This is the outer wall of a track housing on a remote-controlled field carrier. It holds the track's axles in line. Positions are y from the driven end and z from the ground.

- Length 1,350 mm; top edge at z = 400, level with a deck.
- Drive bearing housing at y 60, z 255: spigot 62 mm, flange 100 mm, four M8 on an 82 mm circle at 45°.
- Cross bars of the wheel beam, M16 bolts: y 240, 465, 885 and 1,110, z 280.
- Carrier roller axle, M16 bolt: y 1,015, z 305.
- Idler axle, M12 bolt: z 255, adjustable from y 1,265 to 1,315.
- A motor base presses on the top edge with 3.6 kN between y 92 and 172.
- A slanted kerb can put 4 kN on one wheel.
- Wet, muddy work. Yearly need: 60.

All the axles must share one wall, so one laser cut in 6 mm S355 places every hole relative to the others.

The top edge stays whole. Under the motor base, 3.6 kN on 80 × 6 mm is only 7.5 MPa.

The lower edge runs at z = 260 and drops where an axle needs metal. The nose reaches z = 180, so the whole bearing flange is backed. The tail reaches 225, which leaves 23.5 mm under the idler slot. Four lobes go down below the cross bars.

Holes are 17 mm for M16 and 62.7 mm for the spigot. The idler slot, 62 × 13 mm, gives the bolt its 50 mm of travel.

The plate has no slots to save weight. Twelve chevrons would save about 0.9 kg, but leave slanted webs about 27 mm wide, the weak place under a slanted kerb load: in 4 mm S235 they yield by estimate at about 1.7 kN, not 4. Taken sideways through one cross bar and shared with an equal inner wall, 4 kN puts 2 kN on such a plate at z = 280. At the slots' tops, 96 mm up, a 45° spread from the 24 mm bar is 216 mm wide, and the slots leave about 134 mm of it: 192 N·m on 357 mm³ is about 540 MPa, against 235 for S235. Slots in 6 mm S355 would miss too, as the stiffer plate takes most of the load: with all 4 kN, 384 N·m on 804 mm³ is about 480 MPa, against 355.

Without slots, 4 mm is still too thin. The bar at y 1,110 is bolted to this plate alone, so an outward push there puts the whole 4 kN on the plate. At the deck, 120 mm up and 264 mm wide, 480 N·m on a 4 mm plate's 704 mm³ is 682 MPa.

So the plate is solid 6 mm S355, and weighs about 9.6 kg. The 2 mm over a 4 mm plate lie on the outside: the bars and axles keep their length, and what is fixed outside moves out by 2 mm, on the same bolts. At the deck, 480 N·m on 1,584 mm³ is 303 MPa, against 355, without help from the inner wall. The deck takes on the same moment, so its designer is asked for 6 mm S355 too, with its top kept at z = 400. The joint between the two is welded through its full thickness. The plate still needs a prototype test at 4 kN, pushed outward at that bar.

CAD program (CadQuery, mm):

```python
"""Outer plate, drawn flat: x here is the brief's y, and y here is its z. Whole along its top, so that the motor base's load goes straight down into it."""

import cadquery as cq

CLEARANCE = {4: 4.5, 6: 6.6, 8: 9, 10: 11, 12: 13, 16: 17}
LENGTH = 1350
DECK_Z = 400
PLATE = 6  # S355, without slots: a kerb load bends the plate sideways between the bars and the deck
SKIRT_Z, LOBE_HALF, LOBE_Z, LOBE_R = 260, 30, 198, 14
LOBE_Y = (240, 465, LENGTH - 465, LENGTH - 240)
NOSE = [(0, 345, 0), (10, 180, 45), (85, 180, 45), (180, SKIRT_Z, 15)]  # y, z, corner radius
TAIL = [(1235, SKIRT_Z, 15), (1260, 225, 15), (LENGTH, 225, 15)]
BAR_Y = LOBE_Y
BAR_Z = 280
BOLTED_BAR_Y = {-1: BAR_Y[:3], 1: BAR_Y}  # 1 is this plate, bolted to all four bars; -1 is the housing's inner wall, bolted to three
IDLER_Y, IDLER_Z, IDLER_TRAVEL = 1305, 255, (-40, 10)
CARRIER_Y = 1015
CARRIER_Z = 305
DRIVE_Y, DRIVE_Z = 60, 255
FLANGE_PCD = 82
SPIGOT_D = 62
PILOT_PLAY = 0.7


def round_corners(body, corners):
    for x, y, r in corners:
        if r:
            body = body.edges(cq.selectors.NearestToPointSelector((x, y, PLATE / 2))).fillet(r)
    return body


way = 1

lobes = [p for y in LOBE_Y for p in ((y - LOBE_HALF, SKIRT_Z, 8), (y, LOBE_Z, LOBE_R), (y + LOBE_HALF, SKIRT_Z, 8))]
outline = [(0, DECK_Z, 0), *NOSE, *lobes, *TAIL, (LENGTH, DECK_Z, 0)]

plate = cq.Workplane("XY").polyline([p[:2] for p in outline]).close().extrude(PLATE)
plate = round_corners(plate, outline)

holes = (
    cq.Workplane("XY")
    .pushPoints([(y, BAR_Z) for y in BOLTED_BAR_Y[way]] + [(CARRIER_Y, CARRIER_Z)])
    .circle(CLEARANCE[16] / 2)
    .extrude(PLATE)
)
idler_slot = (
    cq.Workplane("XY")
    .center(IDLER_Y + sum(IDLER_TRAVEL) / 2, IDLER_Z)
    .slot2D(IDLER_TRAVEL[1] - IDLER_TRAVEL[0] + 12, CLEARANCE[12])
    .extrude(PLATE)
)
drive_holes = (
    cq.Workplane("XY", origin=(DRIVE_Y, DRIVE_Z, 0))
    .circle((SPIGOT_D + PILOT_PLAY) / 2)
    .extrude(PLATE)
    .polarArray(FLANGE_PCD / 2, 45, 360, 4)
    .circle(CLEARANCE[8] / 2)
    .extrude(PLATE)
)

result = plate.cut(holes).cut(idler_slot).cut(drive_holes)
```
